Design the shell of a 52-way round plug for a vacuum pump, 2,000 a year, greased, at 0 to 60 C, and part of the earth path; distances run back from its mouth, and angles clockwise as one looks into it. The receptacle takes a 40 mm barrel with keyways 3.2 mm wide, 1.2 mm deep and 14 mm long at 0, 130 and 230 degrees, and a coupling ring of 46 mm bore turns round the shell, its 42.2 mm lip (19.5 to 22 mm) pressing a 42.4 x 45.6 mm wave spring in a 2 mm space. Inside sits a rubber insert, 33 mm across for 4 mm and then 35 mm, with a 4 mm key at 90 degrees reaching 17.3 mm from the axis; behind it an M42 x 1 nut, from 22 mm on, draws in an elbow with a 34.9 mm nose, a 39 mm shoulder at 29 mm and 3.5 mm flutes at 0 and 180 degrees, which must resist 100 N sideways at 65 mm from the axis.

Nearly every face is round about one axis, so the shell is turned from 6061-T6, and the keyways and teeth are cut afterwards. Nickel plating keeps the surface conductive for the earth path, where anodising would insulate it.

A 45.8 mm flange, 2.5 mm thick, guides the coupling ring with 0.2 mm of clearance and gives the spring its seat. Behind it the 42 mm diameter carries the ring's lip and then the nut's thread. The bore steps from 33 to 35 mm, which stops the insert from moving forward. Under the keyways at least 1.3 mm of wall remains.

Two teeth on the rear end, 3.4 mm wide and 3 mm high, enter the elbow's flutes, so the cable can leave to either side. The tug puts 100 x 65 / (2 x 18.7) = 174 N on each. At half height that bends the root with 261 N mm, about 54 MPa on a section of 2.5 x 3.4 mm. The teeth measure 40.6 mm across, so the nut's thread passes over them.

CAD program (OpenSCAD, mm):

```openscad
// Pump shell. z runs from the mouth to the back; the mouth lies at z = 2, so z is 2 more than the brief's distances.

$fn = 96;
eps = 0.01;

RUN = 0.2;
THREAD_LEAD = 0.7;
RING_BORE = 46;
BARREL_D = 40;
BARREL_Z = 2;
FLANGE_Z = 17;
SPRING_Z = 19.5;
SHELL_END = 31;
SHELL_THREAD = 42;
SHELL_MOUTH = 33;
SHELL_BORE = 35;
STEP_Z = 6;

// the barrel and its keyways are greased
KEYWAYS = [0, 130, 230];
KEYWAY_L = 14;
KEYWAY_W = 3.2;
KEYWAY_DEEP = 1.2;

// it clocks the sockets to the keyways
INSERT_KEY_W = 4;
INSERT_KEY_TO = 17.3;

// two teeth on the shell's end lie in the elbow's flutes
TOOTH_W = 3.4;
TOOTH_H = 3;
TOOTH_D = SHELL_THREAD - 2 * THREAD_LEAD;
TOOTH_BORE = 35.6;


module body() {
    rotate_extrude()
        polygon([
            [SHELL_MOUTH / 2, BARREL_Z],
            [BARREL_D / 2 - THREAD_LEAD, BARREL_Z],
            [BARREL_D / 2, BARREL_Z + THREAD_LEAD],
            [BARREL_D / 2, FLANGE_Z],
            [(RING_BORE - RUN) / 2, FLANGE_Z],
            [(RING_BORE - RUN) / 2, SPRING_Z],
            [SHELL_THREAD / 2, SPRING_Z],
            [SHELL_THREAD / 2, SHELL_END - THREAD_LEAD],
            [TOOTH_D / 2, SHELL_END],
            [TOOTH_BORE / 2, SHELL_END],
            [SHELL_BORE / 2, SHELL_END - 1],
            [SHELL_BORE / 2, STEP_Z],
            [SHELL_MOUTH / 2, STEP_Z]
        ]);
}

module teeth() {
    translate([0, 0, SHELL_END - eps])
        linear_extrude(TOOTH_H + eps)
            difference() {
                intersection() {
                    circle(d = TOOTH_D);
                    square([SHELL_THREAD, TOOTH_W], center = true);
                }
                circle(d = TOOTH_BORE);
            }
}

// A keyway from the axis toward y.
module key(z0, z1, w, to) {
    translate([-w / 2, 0, z0 - eps])
        cube([w, to, z1 - z0 + 2 * eps]);
}

// A round-ended keyway in the barrel's +x side, open at the barrel's end.
module barrel_keyway() {
    translate([BARREL_D / 2 - KEYWAY_DEEP, 0, BARREL_Z])
        rotate([90, 0, 90])
            linear_extrude(KEYWAY_DEEP + eps)
                hull()
                    for (s = [-1, 1])
                        translate([0, s * (KEYWAY_L - KEYWAY_W / 2)])
                            circle(d = KEYWAY_W);
}

difference() {
    union() {
        body();
        teeth();
    }
    key(BARREL_Z, STEP_Z, INSERT_KEY_W, INSERT_KEY_TO);
    for (a = KEYWAYS)
        rotate([0, 0, a])
            barrel_keyway();
}
```
